- Carries a robot's right elbow drive below the upper arm. 60 a year.
- Datum: the elbow axis; x outward, y to the front, z up.
- Drive: 57 mm drum, front shoulder at x = 21, nose 40 mm to x = 26, six M3 threads on a 50 mm circle.
- Flange above, at z = 96: M4 screws at x/y 20/15.5, 20/−9.5, 28/8, 28/−1; dowels 3 mm at 20/9 and 20/−3.
- Forearm bracket: turns from x = 27 outward, flanks running from a 20 mm radius nose to a width of 44 mm, 46 mm from the axis. It must stop at 117° forward and 27° back, under 27 N m.
- A 90 mm drum on it has its rear face 46 mm from the axis.
- Fairing: eight M3 screws, evenly spaced on a 78 mm circle, from inside, one of them at y −38.8, z 4.1; a cover outside with inserts at y 13 and −5, z = 78.
- Worst bending, across x: 23 N m at the flange.

The drive's bearing carries the forearm alone, so one plate on one side is enough. It is milled from 6061-T6, 10 mm thick.

The drum sits 6 mm deep in a bored seat and is screwed to a 4 mm floor. The disc round it has a 45 mm radius: room for the fairing's threads, and 1 mm clear of the turning drum. Above it a neck 34 mm wide leads to the flange. Its front edge slopes along the drum's rear face at full bend.

The weakest section is at the two cover screws. Counting only 21 mm of width there, 22 N m / (21 x 10² / 6) gives 63 MPa.

At the flange, four screws in a row mid-plate would have a lever of 5 mm and pull with 1150 N each. A foot widens the end to 18 mm and allows two rows, which brings the pull down to about 770 N.

Two lugs, 8 mm high, stop the bracket 23 mm along its flank: 27 / 0.023 = 1.2 kN, about 100 MPa at the root.

The part in CadQuery (millimetres):

```python
"""Elbow plate right: x outward, y to the front, z up, with the origin 267 mm above the elbow axis.

It is mirrored from the left plate, whose y runs to the back. J4 is the elbow drive; the collar is the 90 mm drum, placed from the elbow axis.
"""

import math
import cadquery as cq

PITCH = {2.5: 0.45, 3: 0.5, 4: 0.7, 5: 0.8, 8: 1.25}  # ISO 261, coarse
CLEAR = {2.5: 2.9, 3: 3.4, 4: 4.5, 5: 5.5, 8: 9}  # ISO 273, medium
COUNTERBORE = {3: 6.5, 4: 8}
SUNK_HEAD = 2.24  # ISO 10642: head diameter over thread diameter
LEAD_IN = 0.4  # chamfer on seats and spigots
SEAT_PLAY = 0.05  # bought actuators come at their nominal size, h8, so their seats are bored this much over
DOWEL, DOWEL_PROUD = (3, 8), 3  # ISO 2338, m6
DOWEL_PRESS = 0.01  # reamed under a pin that stays
CHIP_ROOM = 0.6  # a blind hole is drilled this much deeper than its pin needs


def polar(radius, angle, centre=(0, 0)):
    return centre[0] + radius * math.cos(math.radians(angle)), centre[1] + radius * math.sin(math.radians(angle))


def bolt_circle(diameter, angles):
    return [polar(diameter / 2, angle) for angle in angles]


def every(step, start=0):
    return [start + step * k for k in range(360 // step)]


UPPER_ARM = 267
RANGES = ((-80, 200), (-10, 190), (-90, 90), (-25, 115), (-90, 90), (-90, 90), (-90, 90))
OVERTRAVEL = 2  # from the controller's limit to the mechanical stop


class Actuator:
    """A bought joint unit: outer-rotor motor, planetary gear, output bearing, two encoders and CAN driver."""

    def __init__(self, d, nose_d, front):
        self.d = d
        self.nose_d = nose_d
        self.front = front  # thread, circle, angles


MEDIUM = Actuator(57, 40, (3, 50, every(60, 30)))
MOUNT_FLOOR = 4  # the wall that an actuator's front shoulder is screwed to
ELBOW = (0, -UPPER_ARM)
ELBOW_STOP = RANGES[3][1] + OVERTRAVEL
ELBOW_FLANGE_Z = (-171, -163)
ELBOW_PLATE_X, ELBOW_R = (15, 25), 45
ELBOW_NECK_Y, ELBOW_NECK_BLEND = (-20, 14), 20
ELBOW_PAD = (33, -14, 7, 13)  # foot on the plate's outer face: to x, from y, to y, length
ELBOW_SPOTS = [(20, -15.5), (20, 9.5), (28, -8), (28, 1)]
ELBOW_DOWELS = [(sum(ELBOW_PLATE_X) / 2, y) for y in (-9, 3)]
J4_SHOULDER = ELBOW_PLATE_X[1] - MOUNT_FLOOR
ELBOW_LUG = (23, 8, 7, 8)  # J4's two stops, which meet the bracket's flanks: place along the flank, length, width, height
RIM_START = 6
BRACKET_R = 20
BRACKET_WIDE = 44
COLLAR_Z = (-82, -46)
NOSE_ROOM = 0.5  # round an actuator's nose, on the diameter


def flank_angle(radius, length, half):
    """Where the tangent from the point (length, half) touches a circle."""
    return math.degrees(math.atan2(half, length) + math.acos(radius / math.hypot(length, half)))


def elbow_blank(top):
    """Disc and neck. The front edge lies along the collar's rear face at full bend."""
    front, back = ELBOW_NECK_Y
    touch = polar(ELBOW_R, 270 - ELBOW_STOP, ELBOW)
    throat = (front, touch[1] + (front - touch[0]) * math.tan(math.radians(180 - ELBOW_STOP)))
    nape = (back, ELBOW[1] + math.sqrt(ELBOW_R**2 - back**2))
    middle = sum(ELBOW_PLATE_X) / 2
    return (
        cq.Workplane("YZ", origin=(ELBOW_PLATE_X[0], 0, 0))
        .moveTo(*touch)
        .threePointArc(polar(ELBOW_R, 270, ELBOW), nape)
        .lineTo(back, top)
        .lineTo(front, top)
        .lineTo(*throat)
        .close()
        .extrude(ELBOW_PLATE_X[1] - ELBOW_PLATE_X[0])
        .edges(cq.selectors.NearestToPointSelector((middle, *nape)))
        .fillet(ELBOW_NECK_BLEND)
        .edges(cq.selectors.NearestToPointSelector((middle, *throat)))
        .fillet(7)
    )


def make_elbow_plate_left():
    top, (along, length, width, high) = ELBOW_FLANGE_Z[0], ELBOW_LUG
    inner_x, outer_x = ELBOW_PLATE_X
    thick = outer_x - inner_x
    flank = flank_angle(BRACKET_R, -COLLAR_Z[1], BRACKET_WIDE / 2)

    inner = cq.Workplane(cq.Plane(origin=(inner_x, *ELBOW), xDir=(0, 1, 0), normal=(-1, 0, 0)))
    outer = cq.Workplane("YZ", origin=(outer_x, *ELBOW))
    cover = cq.Workplane(cq.Plane(origin=(inner_x, 0, -189), xDir=(0, 1, 0), normal=(-1, 0, 0)))
    flange = cq.Workplane("XY", origin=(0, 0, top))

    pad_x, pad_from, pad_to, pad_length = ELBOW_PAD
    pad = cq.Workplane("XY", origin=(outer_x, pad_from, top - pad_length)).box(
        pad_x - outer_x, pad_to - pad_from, pad_length, centered=False
    )
    plate = elbow_blank(top).union(pad)

    for side, bend in ((-1, ELBOW_STOP), (1, RANGES[3][0] - OVERTRAVEL)):
        lug = (
            cq.Workplane("YZ", origin=(outer_x, *ELBOW))
            .center(BRACKET_R + width / 2, -side * along)
            .rect(width, length)
            .extrude(high)
            .edges("|X")
            .fillet(2)
            .rotate((0, *ELBOW), (1, *ELBOW), 270 - bend + side * flank)
        )
        plate = plate.union(lug)

    # J4's seat and nose
    plate = (
        plate.copyWorkplane(inner)
        .hole(MEDIUM.d + SEAT_PLAY, J4_SHOULDER - inner_x)
        .edges(cq.selectors.NearestToPointSelector((inner_x, *ELBOW)))
        .chamfer(LEAD_IN)
        .copyWorkplane(inner)
        .hole(MEDIUM.nose_d + NOSE_ROOM, thick)
    )

    # J4's screws, the rim's threads and the cover's screws
    thread, circle, angles = MEDIUM.front
    plate = (
        plate.copyWorkplane(outer)
        .pushPoints(bolt_circle(circle, angles))
        .cskHole(CLEAR[thread], SUNK_HEAD * thread, 90, MOUNT_FLOOR)
        .copyWorkplane(outer)
        .pushPoints(bolt_circle(78, every(45, RIM_START)))
        .hole(3, thick)
        .copyWorkplane(cover)
        .pushPoints([(-13, 0), (5, 0)])
        .cboreHole(CLEAR[3], COUNTERBORE[3], 2, thick)
    )

    # threads and dowels under the elbow flange
    dowel_d, dowel_depth = DOWEL[0] - DOWEL_PRESS, DOWEL[1] - DOWEL_PROUD
    return (
        plate.copyWorkplane(flange)
        .pushPoints(ELBOW_SPOTS)
        .cboreHole(4 - PITCH[4], 4, 9, 9 + 2 * PITCH[4])
        .copyWorkplane(flange)
        .pushPoints(ELBOW_DOWELS)
        .cboreHole(dowel_d - 0.2, dowel_d, dowel_depth, dowel_depth + CHIP_ROOM)
    )


left = make_elbow_plate_left()

result = left.mirror("XZ")
```
